A crossed roller bearing, 60 × 90 × 13, carries the arm of a SCARA robot. Its split outer ring must be held down in an aluminium housing against 175 N m of tilt. Take the top of the outer ring as z = 0. The housing's end face lies at z −0.3 and is 106 across, with twelve M4 threads, 10.5 deep, on a 98 circle from 15°. The shoulder below the ring has a bore of 80. A 4 mm setting pin must pass at 30° on the same circle. The arm turns close by: its deck is 11 above z = 0, its hub boss is about 70 across, and its outer wall is 136 across inside. Nothing may rub. The joint is greased and indoors. Please plan for 500 a year.

The screws stand 4 mm outside the bearing ring, so tightening them tends to dish whatever clamps it. I therefore take C45 steel, turned and drilled, 9 mm thick. That leaves 2 mm under the arm's deck.

The bore is 80, like the shoulder below, so the outer ring is squeezed face to face. Twelve M4 at 2.5 N m give about 12 × 2.5 / (0.2 × 0.004) = 37.5 kN. Tilt adds at most 4 × 175 / (12 × 0.098) = 595 N to one screw, against 3.1 kN of preload.

The heads sit in 4.2 mm deep counterbores, clear of the arm. The outside is 108, which leaves 1.3 mm of metal beyond those counterbores. A 4.5 mm hole passes the setting pin.

CAD program (CadQuery, mm):

```python
"""J1 clamp ring."""

import math
import cadquery as cq

CLEAR = {3: 3.4, 4: 4.5, 5: 5.5, 6: 6.6, 8: 9, 10: 11}  # ISO 273 medium
ZERO_PIN = 4  # a setting pin of this size drops through two reamed holes when J1 or J2 stands at zero
CLAMP_SCREWS = 12
CLAMP_HEADS = {3: (6, 3.2), 4: (7.4, 4.2)}
screw = 4
seal = (70, 80)
clamp_pcd, clamp_d, clamp_t = 98, 108, 9
J1_ZERO = (clamp_pcd / 2 * math.cos(math.radians(30)), clamp_pcd / 2 * math.sin(math.radians(30)))
head_d, sunk = CLAMP_HEADS[screw]

# Its bore is that of the housing's shoulder, so the two press on the outer ring face to face.
ring = (
    cq.Workplane("XY")
    .circle(clamp_d / 2)
    .circle(seal[1] / 2)
    .extrude(clamp_t)
    .edges("%CIRCLE")
    .chamfer(0.3)
)

# screws and their heads
ring = (
    ring.faces(">Z")
    .workplane(origin=(0, 0, clamp_t))
    .polarArray(clamp_pcd / 2, 180 / CLAMP_SCREWS, 360, CLAMP_SCREWS)
    .cboreHole(CLEAR[screw], head_d, sunk)
)

# zero pin
result = (
    ring.faces(">Z")
    .workplane(origin=(0, 0, clamp_t))
    .pushPoints([J1_ZERO])
    .hole(ZERO_PIN + 0.5)
)
```
